- Ties together the upper ends of a folding propeller's two hinges.
- Datum: rotor axis at the face that lies on the block below, z up.
- Hinges: steel sleeves of 6.96 mm at x ±34.5. They pass right through and end at z 3.1. Their lower ends stand in 7 mm seats in the lower plate.
- On top: an aluminium cover. A bolt through each sleeve clamps it onto the sleeve's end, so that it holds this part down at the hinges.
- Below, in the middle: a block of 38 × 26 mm with a square recess, 22.1 mm wide and 3 mm deep, corners R4. The hinge holes above and below must stay in line.
- Round each sleeve a 14 mm plastic washer rubs on the underside.
- Four M3 cap screws on a 20 mm circle clamp the whole hub; their heads, 5.5 × 3 mm, must lie below the top face. The head seats belong at z −1.
- Load: the blades pull outward in opposite directions, about 870 N each at this level. At each hinge a spring under the blade, 120 N, and half of the 90 N thrust also push up, 165 N together.
- Hands touch it when folding the blades.
- 800 a year, outdoors.

The two pulls cancel through this part, so it works as a flat tie. In 7075-T6, 2.5 mm is enough. The sleeves press with 870 / (7 × 2.5) = 50 MPa. Beside a hinge hole the plate is 21.7 mm wide, and the remaining section sees 870 / (14.7 × 2.5) = 24 MPa. The cover takes the upward push. Even without it, bending at the tenon's edge, 23.5 mm from the hinge, would be 165 × 23.5 / (26 × 2.5² / 6) = 143 MPa, under a third of the alloy's yield of about 500 MPa.

The outline is 89 mm long and narrows from 26 to 19 mm, which leaves 6.5 mm of metal beyond each hole and a full face for the rubbing washers.

A 22 mm square tenon, 3 mm deep, drops into the recess below. It sets position and angle only roughly: its 0.1 mm of play lets the plate turn 0.4°, which is 0.25 mm at the hinges. The sleeves do the rest. They fit the 7 mm holes above and below with 0.04 mm of play, so the hinge holes line up without dowels. The tenon also gives depth for the screw heads: pockets of 5.8 mm, 3.5 mm deep, sink them 0.5 mm below the top and leave 2 mm under each head.

Plate and tenon are milled in one piece. The top edge has a 0.3 mm chamfer for the hands.

The part in CadQuery (millimetres):

```python
"""Upper hub plate."""

import math
import cadquery as cq

LEAD_IN = 0.3
PROP_CIRCLE, PROP_HOLE = 20, 3.2
PROP_SCREWS = [(PROP_CIRCLE / 2 * math.cos(math.radians(a)), PROP_CIRCLE / 2 * math.sin(math.radians(a))) for a in (45, 135, 225, 315)]
HINGE_X = 34.5
HINGES = [(-HINGE_X, 0), (HINGE_X, 0)]
UPPER_PLAN, UPPER_T = (44.5, 13, 19, 9.5, 6), 2.5
TENON_W = 22
TENON_H = 3
TENON_R = 4
HEAD_POCKET_D, HEAD_POCKET_L = 5.8, 3.5
PIVOT_D = 7


def hub_plan(length, width, shoulder, end, corner):
    """The plate's boat-shaped outline."""
    half = [(shoulder, -width), (length, -end), (length, end), (shoulder, width)]
    return (
        cq.Sketch()
        .polygon([*half, *[(-x, -y) for x, y in half], half[0]])
        .vertices("<X or >X")
        .fillet(corner)
        .reset()
        .vertices("<Y or >Y")
        .fillet(20)
        .reset()
    )


tenon = cq.Workplane("XY").rect(TENON_W, TENON_W).extrude(-TENON_H).edges("|Z").fillet(TENON_R)

plate = (
    cq.Workplane("XY")
    .placeSketch(hub_plan(*UPPER_PLAN))
    .extrude(UPPER_T)
    .faces(">Z")
    .edges()
    .chamfer(LEAD_IN)
    .union(tenon)
    .faces(">Z")
    .workplane(origin=(0, 0, UPPER_T))
    .pushPoints(PROP_SCREWS)
    .cboreHole(PROP_HOLE, HEAD_POCKET_D, HEAD_POCKET_L)
    .pushPoints(HINGES)
    .hole(PIVOT_D)
)

result = plate
```
